A drone's two propeller blades turn on upright 10 mm steel sleeves, 40 mm to each side of the rotor's axis, and this piece ties the sleeves' upper ends together. It rests on the sleeves and on a central hub tower, 51 mm long and 14 wide with a round middle of about 9 mm radius, all at one height, and is held by an M6 screw through each sleeve and an M4 screw in the middle; a spring washer 18 mm wide bears on its underside round each sleeve. Each blade pulls outward with 2.28 kN, of which about half comes here; it works outdoors, and 9,000 are needed a year.

All seats lie at one height, so a flat strap between the two pivots is enough, and one stroke of a die can blank it. Aluminium 5052-H32 blanks cleanly and resists weather.

It is 3 mm thick. At the M6 screw the pull bears on the 2.55 mm of straight bore below the countersink, with 1,140 / (6 × 2.55) = 75 MPa. Beside the two slots the 15 mm waist keeps 11.5 mm of width, so it sees 1,140 / 34.5 = 33 MPa. Both are well under the yield of about 190 MPa.

The ends are rounded at 11 mm radius, which covers the spring washers, and the middle widens to match the tower. The pivot holes are drilled after blanking to 6.1 mm, not to a usual 6.6 mm clearance: a looser hole would let the hub take the pull alone before the plate began to share it. The fillet under an M6 cap screw's head can be 6.8 mm across, 0.35 mm more than the hole on each side, so on a plain hole the head would ride on the sharp edge and not sit flat. Each pivot hole therefore has a 45° countersink to 7 mm on its upper side.

CAD program (build123d, mm):

```python
"""Hub plate."""

from build123d import *

CLEAR = {2: 2.4, 3: 3.4, 4: 4.5, 5: 5.5, 6: 6.6}  # clearance holes
BLADE_PIVOT = 40
PLATE_T = 3
PIN_BORE, PIN_SINK = 6.1, 7  # the countersink clears the fillet under the M6 screw's head
PLATE_R, PLATE_WAIST, PLATE_EYE_R, PLATE_SLOT = 11, 7.5, 9.5, (12, 27, 3.5)


def plate_plan():
    with BuildSketch() as plan:
        Rectangle(2 * BLADE_PIVOT, 2 * PLATE_WAIST)
        Circle(PLATE_EYE_R)
        with Locations((-BLADE_PIVOT, 0), (BLADE_PIVOT, 0)):
            Circle(PLATE_R)
        fillet([v for v in plan.vertices() if abs(abs(v.Y) - PLATE_WAIST) < 0.01], 3)
    return plan.sketch


near, far, width = PLATE_SLOT
with BuildPart() as plate:
    extrude(plate_plan(), PLATE_T)
    with BuildSketch():
        Circle(CLEAR[4] / 2)
        with PolarLocations(BLADE_PIVOT, 2):
            Circle(PIN_BORE / 2)
        with PolarLocations((near + far) / 2, 2):
            SlotCenterToCenter(far - near, width)
    extrude(amount=PLATE_T, mode=Mode.SUBTRACT)
    sink = (PIN_SINK - PIN_BORE) / 2  # as deep as it is wide: 45 degrees
    with Locations((-BLADE_PIVOT, 0, PLATE_T - sink), (BLADE_PIVOT, 0, PLATE_T - sink)):
        Cone(PIN_BORE / 2, PIN_SINK / 2, sink, align=(Align.CENTER, Align.CENTER, Align.MIN), mode=Mode.SUBTRACT)

result = plate.part
```
